- Holds the inner edge of a ring-shaped wiping cloth under a robot's skirt and presses it on the floor. 50,000 robots a year.
- Datum: the ring's centre, z from the floor.
- Skirt, of polypropylene: flat underside at z 8.3, pierced by 3.2 mm holes at 4.7 mm pitch, and a flange whose outer face, at radius 95, stands 1.3 mm down from it.
- Cloth: inner edge at radius 92, top face at z 1.5, fibrous. It must be gripped without tools and peel off by hand for washing.
- The cloth should reach about 3 mm inward past the grip.
- Loads: the skirt's 0.7 N of weight, shared with an outer ring, and 0.35 N of drag.
- Dust, fluff and damp cloths.

The patch has to bridge about 7 mm between skirt and cloth, spread a very small weight and grip fibres. Polypropylene foam faced with micro-hooks does all three, and it welds to the polypropylene skirt with a hot plate, without glue that damp could loosen. The skirt's holes leave about two thirds of the patch's face to weld.

It is 7.5 mm thick, so the hooks sink 0.7 mm into the cloth. It is 7 mm wide, from radius 95.2 to 102.2. The inner edge lies 0.2 mm off the flange, which locates it for welding, and the cloth reaches 3.2 mm past it.

A one-piece ring would waste the material inside it. Arcs of 59.4° nest on the sheet, and six of them close the ring with 1 mm gaps. A steel-rule die cuts the plain outline in one stroke.

CAD program (CadQuery, mm):

```python
"""Inner hook patch: an arc about z, its middle on +x. The hooks' tips lie on z = 0, which is 0.8 above the floor."""

from math import degrees
import cadquery as cq

PLAY = 0.2  # gap between the patch and the skirt's flange
FLANGE_R = 95
PATCHES, PATCH_W, PATCH_T, PATCH_GAP = 6, 7, 7.5, 1
INNER_PATCH_R = FLANGE_R + PLAY + PATCH_W / 2


def patch_angle(r):
    """The angle that one patch of a ring spans."""
    return 360 / PATCHES - degrees(PATCH_GAP / r)


r = INNER_PATCH_R

patch = (
    cq.Workplane("XZ")
    .moveTo(r, PATCH_T / 2)
    .rect(PATCH_W, PATCH_T)
    .revolve(patch_angle(r), (0, 0, 0), (0, 1, 0))
    .rotate((0, 0, 0), (0, 0, 1), -patch_angle(r) / 2)
)

result = patch
```
